- Inner frame of a pump unit's top: it carries the panel and control board, and keeps the lamps' light apart.
- Datum: middle of the case's underside, z up.
- Case: inside 112.9 x 98.9 mm at z = 41.5; four sockets, 6 mm across, at (±36, ±28), z = 20, with 2.6 mm screws from below.
- Panel: underside at z = 43.5, glued on. The stub of its sprue needs a dimple 6 mm across and 0.8 mm deep at (0, -14.5).
- Diffuser: 47 x 41 x 1 mm, centred at (-4.5, 13.5), directly under the panel.
- Board: top face at z = 36, screws at (±26.5, -35) and (±26.5, 40). It carries a seven-segment digit, three round lamps and a bar lamp under the diffuser.
- Three touch springs, 10 mm across, reach from board to panel at (±20, -19.5) and (0, -29).
- A jack socket, 8 mm wide at x = 0 and from y = -46 to -34.5, has its top at z = 27 and must not rise.
- Annual quantity: 30,000.

Panel, diffuser and board all need fixed heights, so I hang them on one ABS moulding. Its plate is 2 mm thick and leaves at least 0.6 mm to the case's wall all round. It stands on four posts that reach down to the sockets at z = 20.

The posts are hollow from above, because 21.5 mm of solid pin would sink and warp. Shorter bosses hold the board at z = 36.

Every lamp gets its own shaft down to 0.3 mm above the board, so light hardly reaches the next window. A 1 mm recess takes the diffuser flush. The plate is thickened under it, to leave a floor of 1.5 mm.

Three 10.6 mm holes guide the touch springs up to the panel. A finger on the underside ends at z = 27 and holds the jack down once the top is closed. That saves a screw.

The part in CadQuery (millimetres):

```python
"""Deck. Carries the panel and the board, and masks each lamp from its neighbours."""

import cadquery as cq

DRAFT = 1
CASE = (118, 104)
CASE_R = 35
CASE_HEIGHT = 45
CASE_LEAN = 7
CASE_WALL = 2
PANEL, DECK, DIFFUSER = 1.5, 2, 1
DECK_TOP = CASE_HEIGHT - PANEL
GATE_AT, GATE_WELL, GATE_GAP = (0, -14.5), (6, 0.8), 0.6  # a dimple in the deck takes the stub of the panel's sprue, and the gaps round deck and diffuser those of their gates
KEYS = [(-20, -19.5), (0, -29), (20, -19.5)]
DIGIT_Y = 13.5
DIGIT_STEP = 17
SEGMENTS = [(0, DIGIT_Y + k * DIGIT_STEP, 0) for k in (1, 0, -1)] + [(i * DIGIT_STEP / 2, DIGIT_Y + k * DIGIT_STEP / 2, 90) for k in (1, -1) for i in (-1, 1)]
MODE_LAMPS, RUN_LAMP = [(-24, DIGIT_Y + k * 12.5) for k in (1, 0, -1)], (14.5, DIGIT_Y + DIGIT_STEP / 2)
JACK_HEIGHT = 24
POSTS, POST_JOINT = [(i * 36, k * 28) for i in (-1, 1) for k in (-1, 1)], 20
PILOT = 2.1
BOSS_D = 5.4
BOARD_TOP = 36
BOARD_SCREWS = [(i * 26.5, y) for i in (-1, 1) for y in (-35, 40)]
SPRING_D = 10
JACK = (8, 11.5, 6)
JACK_FRONT = -46


def case_outline(inset, z):
    inset += CASE_LEAN * (1 - z / CASE_HEIGHT)
    sketch = cq.Sketch().rect(CASE[0] - 2 * inset, CASE[1] - 2 * inset).vertices().fillet(CASE_R - inset)
    return cq.Workplane(origin=(0, 0, z)).placeSketch(sketch)


def peg(places, d, start, end, draft=0.6 * DRAFT):
    """Round bosses or core pins along Z, d across at start and thinner toward end."""
    return cq.Workplane(origin=(0, 0, start)).pushPoints(places).circle(d / 2).extrude(end - start, taper=draft)


def segment_slots(length, width, start, end):
    slots = cq.Workplane(origin=(0, 0, start))
    for x, y, a in SEGMENTS:
        slots = slots.pushPoints([(x, y)]).slot2D(length, width, a)
    return slots.extrude(end - start, taper=DRAFT / 2)


def diffuser_outline(gap, z):
    sketch = cq.Sketch().rect(47 + 2 * gap, 41 + 2 * gap).vertices().fillet(2)
    return cq.Workplane(origin=(-4.5, DIGIT_Y, z)).placeSketch(sketch)


def post_cores():
    return peg(POSTS, 3.4, DECK_TOP, POST_JOINT + 11.5)


def gate_well():
    return peg([GATE_AT], GATE_WELL[0], DECK_TOP, DECK_TOP - GATE_WELL[1], 30)


under = DECK_TOP - DECK
plate = case_outline(CASE_WALL + GATE_GAP, under).extrude(DECK)
recess = diffuser_outline(GATE_GAP, DECK_TOP).extrude(-DIFFUSER)
floor = diffuser_outline(GATE_GAP + DIFFUSER, under).extrude(-DIFFUSER / 2, taper=30)
lamps = [*MODE_LAMPS, RUN_LAMP]
bosses = [
    peg(POSTS, 6.2, under, POST_JOINT),
    peg(BOARD_SCREWS, BOSS_D, under, BOARD_TOP),
    peg(lamps, 6.6, under, BOARD_TOP + 0.3),
    peg(KEYS, SPRING_D + 3, under, under - 2.5),
    peg([GATE_AT], GATE_WELL[0] + DECK, under, under - GATE_WELL[1], 30),
]
holes = [
    post_cores(),
    gate_well(),
    peg(POSTS, PILOT, POST_JOINT, POST_JOINT + 10),
    peg(BOARD_SCREWS, PILOT, BOARD_TOP, DECK_TOP),
    peg(lamps, 4, BOARD_TOP, DECK_TOP),
    peg(KEYS, SPRING_D + 0.6, under - 3, DECK_TOP),
]

part = plate.union(floor).cut(recess)
for boss in bosses:
    part = part.union(boss)

part = part.union(segment_slots(12.4, 5.4, under, BOARD_TOP + 0.3))
lamp_bridge = (
    cq.Workplane(origin=(0, 0, under))
    .moveTo(RUN_LAMP[0] - 3, RUN_LAMP[1])
    .rect(4, 5.4)
    .extrude(BOARD_TOP + 0.3 - under, taper=DRAFT / 2)
)
part = part.union(lamp_bridge)
part = part.cut(segment_slots(9.8, 2.8, BOARD_TOP, DECK_TOP))

# a finger that holds the jack socket down
finger = (
    cq.Workplane(origin=(0, 0, under))
    .moveTo(0, JACK_FRONT + 2.5)
    .rect(6, 1.4)
    .extrude(JACK_HEIGHT + JACK[2] / 2 - under, taper=DRAFT / 2)
)
part = part.union(finger)

for hole in holes:
    part = part.cut(hole)

result = part
```
